Two roller shafts of a board-cutting machine are made without their motor ends: one would be too long for the lathe, and the other is kept alike with two undriven shafts. This part is that motor end, made separately and fixed in for good. Distances are from the shaft's end face.

- The shaft is bored 24 H7, 80 mm deep, and opened out to 25 mm over the first 25 mm. Round the narrower bore the shaft is at least 70 mm thick, but one of the two has a pulley's keyseat there, 20 mm wide, 7.5 mm deep and 45 mm long.
- A ball bearing sits on the shaft's outside over the first 21 mm; its seat must not swell.
- The gearmotor's hollow shaft begins 7 mm out. It is 35 mm in bore and 55 deep, with a keyway for a 10 x 8 mm key.
- Torque is 76 N m steady and 200 N m at peak, in both directions.
- 80 a year.

A press fit carries torque both ways without play and needs no key in the small bore. I grind the shank to 24.05 mm over its inner 50 mm. The loosest fit is 0.02 mm, but pressing in flattens the roughness: with Rz 4 µm on the shank and 6 µm in the bore, that takes 0.8 x (4 + 6) = 8 µm. The 0.012 mm left gives about 46 MPa. Pressed in dry, steel can seize in steel; oiled, with a friction of 0.08, that holds only 0.08 x 46 x π x 24² x 50 / 2000 = 166 N m, less than the peak, and the pulley's keyseat takes off up to a tenth of that. So the shank must go in wet with high-strength retaining compound, which eases it in and then sets. At 10 MPa, less than half its usual strength, the compound alone holds 10 x π x 24² x 50 / 2000 = 450 N m.

The first 24 mm stay as turned at 24.4 mm, free in the 25 mm opening, so nothing presses outward under the bearing. A 42 mm collar, 7 mm long, stops the stub at the shaft's face and gives the motor its shoulder.

The outer end is 34.98 mm across and 54 mm long, with a 45 mm keyseat 5 mm deep. At 200 N m the shear in the 24 mm shank is 74 MPa, easy for shaft steel. It is turned in line, then the keyseat is milled and the shank ground.

The part in CadQuery (millimetres):

```python
"""Drive stub. Its ground shank is pressed into a shaft's end, up to the shoulder at z = 0."""

import cadquery as cq

SPIGOT = 8
STUB_BORE, STUB_TIGHT, STUB_L, STUB_RELIEF = 24, 0.05, 75, (25, 25)  # H7/u6; the relief keeps the fit from swelling the bearing's seat
SEATS = {50: (90, 20, 110, 186), 25: (52, 15, 62, 95, 78, 6), 20: (47, 14, 56, 90, 74, 6)}  # 6210, 6205, 6204: outside, width; spigot, flange, bolt circle, screw
SOCKET = {35: 55, 25: 40, 20: 32}  # depth of a motor's hollow shaft
KEYS = {20: (6, 6, 3.5, 2.8), 25: (8, 7, 4, 3.3), 32: (10, 8, 5, 3.3), 35: (10, 8, 5, 3.3), 70: (20, 12, 7.5, 4.9), 90: (25, 14, 9, 5.4)}  # DIN 6885: width, height, depth in shaft and hub
KNIFE_SPIGOT = 18
KNIFE_FLANGE_T = 18


def turned(*profile):
    """Revolves (diameter, z) corners about Z."""
    return cq.Workplane("XZ").polyline([(d / 2, z) for d, z in profile]).close().revolve(360, (0, 0), (0, 1))


def keyseat(d, middle, length):
    w, _, depth, _ = KEYS[d]
    return cq.Workplane("YZ", origin=(d / 2 - depth, 0, middle)).slot2D(length, w, 90).extrude(depth + 1)


def drive_key(bore, shoulder):
    """Middle and length of the key in a motor's hollow shaft."""
    return shoulder + SOCKET[bore] / 2, {35: 45, 25: 32, 20: 25}[bore]


def shaft_end(d, bore, shoulder, driven=False):
    """The (diameter, z) corners of a journal or of a motor's stub, from its end inward."""
    collar, neck = bore + 7, 3 if bore == 50 else 14
    journal, length = (bore - 0.02, SOCKET[bore] - 1) if driven else (bore + 0.01, SEATS[bore][1] + 1)
    steps = [(collar, shoulder), (collar, shoulder - neck), (d - 2, shoulder - neck), (d, shoulder - neck - 1)] if collar < d else [(d - 1, shoulder), (d, shoulder - 0.5)]
    return [(0, shoulder + length), (journal - 2, shoulder + length), (journal, shoulder + length - 1), (journal, shoulder), *steps]


def socket_y(face):
    """Where a tool motor's hollow shaft begins, outside a knife housing on this face."""
    return face + KNIFE_FLANGE_T - SPIGOT


def shaft_tip(face):
    return face - KNIFE_SPIGOT + SEATS[50][1] + 1


STUB_SHANK, STUB_NECK = STUB_BORE + STUB_TIGHT, (STUB_BORE + 0.4, STUB_RELIEF[1] - 1)  # the neck stays as turned
ground = True

(neck, free), shoulder = STUB_NECK, socket_y(0) - shaft_tip(0)
head = shaft_end(50, 35, shoulder, True)[:5]
shank = [(STUB_SHANK, 1 - STUB_L), (STUB_SHANK, -free), (neck, -free)] if ground else [(neck, (neck - STUB_SHANK) / 2 + 1 - STUB_L)]
stub = turned((0, -STUB_L), (STUB_SHANK - 2, -STUB_L), *shank, (neck, 0), (head[-1][0], 0), *head[::-1])
stub = stub.cut(keyseat(35, *drive_key(35, shoulder)))

result = stub
```
